- Keeps the pivot of a robot vacuum's floating brush unit in its open bearing.
- Datum: the screw post's axis, z = 0 on its top, x toward the pivot.
- Post: 6.4 mm across, with a pilot hole for a 2.9 mm tapping screw.
- Bearing: a notch, open above, in a rib about 2.4 mm thick that runs from the post to x = 14.5. Its top is level with the post's.
- Pivot: a 5 mm pin at x = 9, its top at z = -0.2. It must turn freely by some 7°. On the side away from the robot's middle, 1.5 mm from the rib's mid-plane, it thickens to a 6.6 mm collar, whose top is at z = 0.6.
- Load: when a door sill carries half of the robot's 30 N, each pivot pushes up with 7.5 N.
- Access: the brush unit overhangs the place. The part comes down 9 mm short of its seat, then slides along +x no more than 2 mm above it.

A flat ABS plate 2 mm thick is enough. Its wide end sits on the post, and a tongue 2.6 mm wide runs along the rib, over the notch and on to the rib's end. The pin lies 0.2 mm below it and turns freely.

The single screw alone would let the tongue swing off the notch. Two lips therefore straddle the rib just beyond the post. They are 1.5 mm deep, so they still pass over the post when the cap slides in 2 mm above its seat.

Under 7.5 N the tongue bends most where it leaves the wide part, 3.8 mm from the pin: 7.5 × 3.8 = 28 N mm on a section modulus of 1.7 mm³, or about 16 MPa. ABS takes that.

The plate has no handed features, so both pivots use the same piece.

CAD program (build123d, mm):

```python
"""Pivot cap."""

from functools import cache
from build123d import *

def both(*points):
    """Each point and its twin on the robot's other side."""
    return [(x, side * y) for x, y in points for side in SIDES]


SIDES = LEFT, RIGHT = -1, 1
WALL = 2
DRAFT = 0.6
BIG_CLEAR = 3.3
FLOAT_X = -54
FLOAT_SCREWS = both((-63, 77))


def rect(x0, x1, y0, y1, corner=0):
    with BuildSketch() as outline:
        with Locations(((x0 + x1) / 2, (y0 + y1) / 2)):
            Rectangle(abs(x1 - x0), abs(y1 - y0))
        if corner:
            fillet(outline.vertices(), corner)
    return outline.sketch


def disc(at, d):
    with BuildSketch() as outline:
        with Locations(at):
            Circle(d / 2)
    return outline.sketch


def drafted(outline, z0, z1, draft=DRAFT, plane=Plane.XY):
    """A solid that has the outline at z0 and narrows toward z1."""
    face = outline.face()
    face = face if face.normal_at().Z > 0 else Face(face.wrapped.Complemented())
    solid = Solid.extrude_taper(face, (0, 0, abs(z1 - z0)), draft) if draft else Solid.extrude(face, (0, 0, abs(z1 - z0)))
    return (solid if z1 > z0 else solid.mirror(Plane.XY)).moved(plane.location * Pos(0, 0, z0))


def listed(outlines):
    return outlines if isinstance(outlines, list) else [outlines]


def pad(outlines, z0, z1, draft=DRAFT, plane=Plane.XY):
    """Ribs, walls and plates that grow from z0 to z1."""
    add([drafted(outline, z0, z1, draft, plane) for outline in listed(outlines)])


def pocket(outlines, z0, z1, draft=DRAFT, plane=Plane.XY):
    """Pockets and windows with their mouth at z0."""
    add([drafted(outline, z0, z1, draft, plane) for outline in listed(outlines)], mode=Mode.SUBTRACT)


def holes(points, d, z0, z1, draft=0, plane=Plane.XY):
    pocket([disc(at, d) for at in points], z0, z1, draft, plane)


@cache
def make_pivot_cap():
    """About its screw; two lips straddle the saddle."""
    reach = FLOAT_X - FLOAT_SCREWS[0][0]
    with BuildPart() as cap:
        pad([rect(-3.5, 5.2, -3.2, 3.2, 1), rect(0, reach + 5.5, -1.3, 1.3, 0.5)], 0, WALL, 0)
        pad([rect(3.5, 4.8, side * 1.3, side * 2.6) for side in SIDES], 0, -1.5, 0)
        holes([(0, 0)], BIG_CLEAR, 0, WALL)
    return cap.part


result = make_pivot_cap()
```
